On the roof of a wafer grinder stands an exhaust stub, and the customer's duct comes down to it from above. Both have the same outside diameter, 125 mm, so neither fits into the other. Design the connector.

The stub is a metal tube of 120 mm bore. It is cylindrical from 9 mm to its end at 120 mm above the roof. The duct's end should stop at a definite depth and lift out again by hand. It hangs from the building and puts no weight on the machine.

Up to 300 m³/h of moist air from grinding passes through, at 20 to 23 °C and slightly below room pressure. The connector stays on the machine and is in plain view. One per machine, 24 a year.

Two equal tubes call for a double socket. I turn it from PVC: moist air does not attack it, it needs no paint in view, and 24 a year do not pay for a mould.

The lower socket is bored to 125.2 mm, which gives 0.2 mm of play on the 125 mm stub. It is 40 mm deep and is glued on the stub. The upper one is 26 mm deep and stays dry, so that the duct can lift out. The lower one's bore would be too tight for that: plastic pipe of 125 mm may measure up to 125.3 mm outside, 0.1 mm more than that bore. So the upper socket is bored to 126 mm, which gives the thickest pipe 0.7 mm of play and leaves 2 mm of wall there; the air is below room pressure, so the wider gap lets none of it out.

Between them a rib 4 mm thick stops both tubes. Its 120 mm bore matches the stub's, so it does not narrow the way. There the air moves at 300 / 3,600 / 0.0113 m² = 7.4 m/s.

With an outside diameter of 130 mm the wall is 2.4 mm, and 2 mm round the upper socket. Both are enough for a part that carries no duct weight. The whole sleeve is 70 mm long.

The part in OpenSCAD (millimetres):

```openscad
// Exhaust sleeve. z = 0 is its lower end, 80 mm above the roof.

$fn = 180;

STACK_D = 125;

// A profile of [diameter, z] revolved about z.
module turned(profile) {
    rotate_extrude()
        polygon([for (p = profile) [p[0] / 2, p[1]]]);
}

turned([
    [STACK_D + 5, 0],
    [STACK_D + 5, 70],
    [STACK_D + 1, 70],  // the duct may measure 125.3
    [STACK_D + 1, 44],
    [STACK_D - 5, 44],
    [STACK_D - 5, 40],
    [STACK_D + 0.2, 40],
    [STACK_D + 0.2, 0]
]);
```
